- Upper half of a folding propeller's hinge on a drone: it steadies the tops of two hinge sleeves while the lower hub holds their feet.
- Datum: the rotor's axis. Sleeves at (±31, 0), 7.96 mm across at the top, ground steel, standing 3 mm above the face that this part rests on.
- It rests on the hub's middle block, 32 mm long and 30 mm wide, under the heads of four M3 screws on a 28 mm circle, at 45 degrees to the line of the sleeves.
- On each sleeve an M5 screw with a 10 mm washer closes the stack from above.
- The blades pull outward in opposite directions, 2 kN each; half of that comes here.
- 4,300 rpm, in spray. Yearly need: 800.

The two pulls oppose each other, so this is a tie bar in plain tension and a flat plate does the job. I cut it by laser from 3 mm 6061, which brings its top flush with the sleeves. It is 92 x 30 mm with round ends, as wide as the block under it.

At a sleeve's hole the section is (30 - 8) x 3 = 66 mm², so 1 kN gives 15 MPa. The pressure on the hole's wall is 1,000 / (8 x 3) = 42 MPa. Both are low for this alloy.

The sleeve holes matter most: if they were loose, the lower hub would take all the pull. They are therefore drilled and reamed to 8 mm on the mill, not lasered, at the same spacing as the hub's. The four screw holes are 3.4 mm clearance, so the sleeves alone set the plate's place.

The part in OpenSCAD (millimetres):

```openscad
// Hub plate.

$fn = 96;

CLEARANCE = 3.4; // M3
PROP_PCD = 28;
HINGE_X = 31;
HUB_WIDTH = 30;
HUB_PLATE = 3;
BLADE_SLEEVE_D = 8;

eps = 0.01;

module on_circle(pcd, count, start = 45) {
    for (k = [0 : count - 1])
        rotate(start + 360 * k / count)
            translate([pcd / 2, 0])
                children();
}

module hub_bar() {
    difference() {
        hull()
            for (x = [-HINGE_X, HINGE_X])
                translate([x, 0])
                    circle(d = HUB_WIDTH);
        on_circle(PROP_PCD, 4)
            circle(d = CLEARANCE);
    }
}

difference() {
    linear_extrude(HUB_PLATE)
        hub_bar();
    for (x = [-HINGE_X, HINGE_X])
        translate([x, 0, -eps])
            cylinder(d = BLADE_SLEEVE_D, h = HUB_PLATE + 2 * eps);
}
```
